Please design the pressure body of a hull valve for sea water, 4,000 a year. Datum: bore centre on the mounting face; Z up, stem toward −Y.

- Hull fitting: 3/4-14 NPSM, 20 mm engaged.
- Three 8 mm bolts, radius 42, one at +Y.
- Ball: 33 mm, centre Z 52, port 19. Lower seat: 28 mm, back at Z 37.5.
- Cap: M36×1, 8.5 long, shoulder at Z 71.5.
- Stem at Z 52, distances from bore axis: 14 mm thrust washer seats at 19; shank 9.94; packing 13 mm, 20.5–23; gland M14×1, to 30.
- Lever tab: 19.5 wide, orbits the stem at radius 10.5–13, reaching in to 26.5. Stop it below the stem and 90° on, either hand, with one M5×8 screw (head 8.5, washer 1.6).
- Two 1/8-27 NPT drain plugs, 9 long; one No. 10-24 bonding screw.

Loads: 41.4 bar test; 2,220 N sideways at Z 84; 1,460 N on stops (150 N at the lever's tip, 102 mm from the stem's axis, met at 10.5 mm).

The side load governs. The neck is 33.5 mm across over a 26.4 mm thread, which gives about 70 MPa above the flange blend; cast phosphor bronze yields near 130. The chamber is 40 mm across and keeps 2 mm outside the cap thread, so 41.4 bar gives 37 MPa.

It is sand cast round one core, with the parting through the bore and stem axes. Flange, boss and lug then draw with 1.5° of draft, and the drain bosses point along the pull. Main faces carry 1.5 mm of stock.

The flange's 10 mm corners are concentric with the 9 mm bolt holes, leaving about 5.5 mm of metal outside each.

A bar under the stem boss has two tapped holes, 14 mm either side of the stem. The screw's head meets the tab's edge there, and swapping holes swaps the hand. The second stop is the underside of a lug on the boss. The bar's face lies 3 mm inside the tab's tip, so the tab passes over the empty hole.

The model, in build123d:

```python
"""Body."""

from functools import cache
from math import cos, radians, sin, tan
from build123d import *

PIPE_D = 26.67
INLET_D, INLET_BORE = 26.4, 24.6  # NPSM class 2B, major and minor diameter: its pitch diameter is 25.2
DRAIN_GAUGE_D = 10.24
DRAIN_D = 9.55
BOND_D = 4.83
STOCK, DRAFT = 1.5, 1.5  # machining stock; degrees of draft
BLEND, CAST_EDGE, CROWN = 2, 1, 40  # radii: inside corners, outside edges, the ridge along the parting
SLOPE = tan(radians(DRAFT))
BREAK = 0.4  # chamfer on machined edges
PORT_D = 19
BALL_Z = 52
SEAT_D = 28
SEAT_BACK = 14.5
POCKET_RIM = 12
FLANGE_T, FLANGE_CORNER, BOLT_R, BOLT_D = 9.5, 10, 42, 9
NECK_D, NECK_BLEND, CHAMBER_D, CHAMBER_Z, SHOULDER_H, BODY_H = 33.5, 3, 40, 35.5, 3.5, 71.5
INLET_DEPTH, INLET_THREAD = 29, 26
CAP_THREAD_D, CAP_PITCH, MOUTH_THREAD = 36, 1, 10  # M36x1
FLOOR_D, BORE_CONE = 30, 4  # the chamber narrows to its floor, clear of the stop pin's holes
BORE_D = CAP_THREAD_D - CAP_PITCH
BOSS_D, BOSS_FACE, LUG_W, LUG_TOP, BOSS_BLEND = 19.5, 30, 29, 14.5, 1.8  # the lug's top from the stem's axis
PIN_D = 5
PIN_PITCH = 0.8
PIN_HEAD = 8.5
PIN_DROP, PIN_FACE, PIN_BOSS_D = 10.5, 23.5, 11.5
PIN_THREAD, PIN_DEPTH = 7.7, 9
DRAIN_Z, DRAIN_BOSS_D, DRAIN_FACE, DRAIN_EDGE = 48.5, 16.5, 26, 2
BOND_AT, BOND_SEAT = (-11, 27.5), 9
SPOT_D = 9  # shallow spot faces seat the stop pin and the bonding screw on the drafted skin
TANG_END = 12.2
THRUST_FACE = 19
PACKING_FROM = 20.5
PACKING_TO = 23
STEM_BORE = 10
RECESS_D = 14.5
GLAND_D = 14
GLAND_PITCH = 1
PACKING_D = GLAND_D - GLAND_PITCH
LEVER_T = 2.5
LEVER_W = 19.5
TAB_AT = 11.75
PIN_X = (LEVER_W + PIN_HEAD) / 2  # the pin's head touches the edge of the tab
STEM_AXIS = Plane((0, 0, BALL_Z), x_dir=(0, 0, 1), z_dir=(0, -1, 0))
DRAIN_AXES = [Plane((0, 0, DRAIN_Z), x_dir=(0, 0, 1), z_dir=(side, 0, 0)) for side in (-1, 1)]
PIN_AXES = [Plane((side * PIN_X, -PIN_FACE, BALL_Z - PIN_DROP), z_dir=(0, -1, 0)) for side in (1, -1)]
BOLTS = [(BOLT_R * sin(radians(a)), BOLT_R * cos(radians(a))) for a in (0, 120, 240)]
UP, DOWN = (Align.CENTER, Align.CENTER, Align.MIN), (Align.CENTER, Align.CENTER, Align.MAX)


def turned(profile, plane=Plane.XY):
    """The solid of revolution of a closed (radius, height) outline about the plane's normal."""
    with BuildPart() as solid:
        with BuildSketch(Plane.XZ):
            Polygon(*profile, align=None)
        revolve(axis=Axis.Z)
    return plane.location * solid.part


def drafted(width, low, high):
    """A section that is thickest at the parting, x = 0, from low to high, and has draft to both sides."""
    x, lean = width / 2, width / 2 * SLOPE
    with BuildSketch() as section:
        Polygon((-x, low + lean), (0, low), (x, low + lean), (x, high - lean), (0, high), (-x, high - lean), align=None)
        fillet(section.vertices().filter_by_position(Axis.X, -1, 1), CROWN)
    return section.sketch


def flange_casting():
    reach = BOLT_R + 2 * FLANGE_CORNER
    x, y = reach * sin(radians(120)), reach * cos(radians(120))
    lean = x * SLOPE
    with BuildPart() as flange:
        with BuildSketch() as outline:
            Polygon((0, reach), (-x, y + lean / 3), (0, y - lean * 2 / 3), (x, y + lean / 3), align=None)
            fillet(outline.vertices(), FLANGE_CORNER)
        extrude(amount=2 * FLANGE_T, both=True)
        with BuildSketch(Plane.XZ):
            add(drafted(2 * x, -STOCK - lean, FLANGE_T))
        extrude(amount=reach, both=True, mode=Mode.INTERSECT)
        top = flange.edges().filter_by_position(Axis.Z, FLANGE_T - lean, FLANGE_T)
        fillet([edge for edge in top if edge.bounding_box().size.X > 0.1], CAST_EDGE)
    return flange.part


def pin_bar_casting():
    """The bar under the stem boss; its round ends take the stop pin."""
    r = PIN_BOSS_D / 2
    with BuildPart() as bar:
        with BuildSketch(Plane.XZ.shift_origin((0, 0, BALL_Z - PIN_DROP))) as outline:
            with BuildLine():
                end = CenterArc((PIN_X, 0), r, DRAFT - 90, 180 - 2 * DRAFT)
                other = CenterArc((-PIN_X, 0), r, DRAFT + 90, 180 - 2 * DRAFT)
                ridge = r / cos(radians(DRAFT)) + PIN_X * SLOPE
                FilletPolyline(end @ 1, (0, ridge), other @ 0, radius=CROWN)
                FilletPolyline(other @ 1, (0, -ridge), end @ 0, radius=CROWN)
            make_face()
        extrude(amount=BOSS_FACE)
        with BuildSketch():
            add(drafted(2 * CHAMBER_D, -PIN_FACE - (PIN_X + r) * SLOPE, PIN_FACE))
        extrude(amount=BODY_H, mode=Mode.INTERSECT)
        front = bar.edges().filter_by_position(Axis.Y, -BOSS_FACE, 1 - PIN_FACE)
        fillet([edge for edge in front if edge.bounding_box().size.X > 0.1], CAST_EDGE)
    return bar.part


def stem_boss_casting():
    """The stem boss, and the lug on it whose underside stops the lever's tab when the valve is shut."""
    underside = LEVER_W / 2 - (TAB_AT - LEVER_T / 2) * SLOPE
    with BuildPart() as boss:
        with BuildSketch(Plane.XZ.shift_origin((0, 0, BALL_Z))) as outline:
            add(drafted(LUG_W, underside, LUG_TOP))
            fillet(outline.vertices().filter_by(lambda v: abs(v.X) > BOSS_D / 2), CAST_EDGE)
            Circle(BOSS_D / 2)
            fillet(outline.vertices().sort_by_distance((0, 0, 0))[:2], BLEND)
        extrude(amount=BOSS_FACE + 2 * STOCK)
        with BuildSketch():
            add(drafted(2 * LUG_W, -BOSS_FACE - STOCK, BOSS_FACE))
        extrude(amount=BODY_H, mode=Mode.INTERSECT)
    return boss.part


@cache
def body_casting():
    """The body as the pattern shows it: solid, parted at x = 0, with stock on the faces that are machined."""
    with BuildPart() as head:
        add(stem_boss_casting())
        add(pin_bar_casting())
        fillet(head.edges(Select.NEW), BLEND)
    with BuildPart() as drain:
        with Locations((0, 0, DRAIN_FACE)):
            Cone(DRAIN_BOSS_D / 2 + DRAIN_FACE / 2 * SLOPE, DRAIN_BOSS_D / 2, DRAIN_FACE / 2, align=DOWN)
        fillet(drain.edges().sort_by(Axis.Z)[-1], DRAIN_EDGE)
    with BuildPart() as casting:
        with BuildSketch(Plane.YZ) as wall:
            top, low = BODY_H + STOCK, CHAMBER_Z - SHOULDER_H
            Polygon((0, 1), (NECK_D / 2, 1), (NECK_D / 2, low), (CHAMBER_D / 2, CHAMBER_Z), (CHAMBER_D / 2, top), (0, top + 1), align=None)
            fillet(wall.vertices().filter_by_position(Axis.Y, low, CHAMBER_Z), NECK_BLEND)
        revolve(axis=Axis.Z)
        add(flange_casting())
        fillet(casting.edges(Select.NEW), NECK_BLEND)
        for axis in DRAIN_AXES:
            add(axis.location * drain.part)
            fillet(casting.edges(Select.NEW), BLEND)
        add(head.part)
        fillet(casting.edges(Select.NEW), BOSS_BLEND)
    return casting.part


def pipe_port(major, length, run_out, depth):
    """(radius, depth) outline of a 3/4 inch pipe thread: countersink, thread, run-out and the step to the port."""
    mouth, r = PIPE_D / 2 + BREAK, major / 2
    return [(mouth, 0), (r, mouth - r), (r, length), (run_out / 2, length), (run_out / 2, depth), (PORT_D / 2, depth)]


floor, rim, pocket, bore = BALL_Z - SEAT_BACK, BALL_Z - POCKET_RIM, SEAT_D / 2, BORE_D / 2
mouth, thread_end = CAP_THREAD_D / 2, BODY_H - MOUTH_THREAD
with BuildPart() as body:
    add(body_casting())
    # Machined faces
    split(bisect_by=Plane.XY)
    split(bisect_by=Plane.XY.offset(BODY_H), keep=Keep.BOTTOM)
    chamfer(body.faces().sort_by(Axis.Z)[-1].edges(), BREAK)
    with Locations(STEM_AXIS.offset(BOSS_FACE)):
        Cylinder(LUG_W * 0.75, 2 * STOCK, align=UP, mode=Mode.SUBTRACT)
    # Inlet, port, seat pocket, ball chamber and cap thread
    add(turned([(0, 0), *pipe_port(INLET_D, INLET_THREAD, INLET_BORE, INLET_DEPTH), (PORT_D / 2, floor), (pocket, floor), (pocket, rim - BREAK),
                (pocket + BREAK, rim), (FLOOR_D / 2, rim), (bore, rim + BORE_CONE), (bore, thread_end), (mouth, thread_end), (mouth, BODY_H),
                (0, BODY_H)]), mode=Mode.SUBTRACT)
    # Thrust face, stem bore, packing box and gland thread
    add(turned([(0, TANG_END), (RECESS_D / 2, TANG_END), (RECESS_D / 2, THRUST_FACE), (STEM_BORE / 2, THRUST_FACE), (STEM_BORE / 2, PACKING_FROM),
                (PACKING_D / 2, PACKING_FROM), (PACKING_D / 2, PACKING_TO), (GLAND_D / 2, PACKING_TO), (GLAND_D / 2, BOSS_FACE), (0, BOSS_FACE)],
               STEM_AXIS), mode=Mode.SUBTRACT)
    # Two places for the stop pin
    for axis in PIN_AXES:
        tap_r = (PIN_D - PIN_PITCH) / 2
        add(turned([(0, 1), (SPOT_D / 2, 1), (SPOT_D / 2, 0), (PIN_D / 2, 0), (PIN_D / 2, -PIN_THREAD), (tap_r, -PIN_THREAD),
                    (tap_r, -PIN_DEPTH), (0, -PIN_DEPTH - tap_r * tan(radians(20)))], axis), mode=Mode.SUBTRACT)
    # Drains
    with Locations(*[axis.offset(DRAIN_FACE) for axis in DRAIN_AXES]):
        CounterSinkHole(DRAIN_D / 2, DRAIN_GAUGE_D / 2 + BREAK, DRAIN_FACE / 2, 90)
    # Bolt holes and the bonding screw's seat
    with Locations(*[(x, y, FLANGE_T - abs(x) * SLOPE) for x, y in BOLTS]):
        CounterSinkHole(BOLT_D / 2, BOLT_D / 2 + BREAK, FLANGE_T, 90)
    with Locations((*BOND_AT, FLANGE_T)):
        CounterBoreHole(BOND_D / 2, SPOT_D / 2, FLANGE_T - BOND_SEAT, FLANGE_T)

result = body.part
```
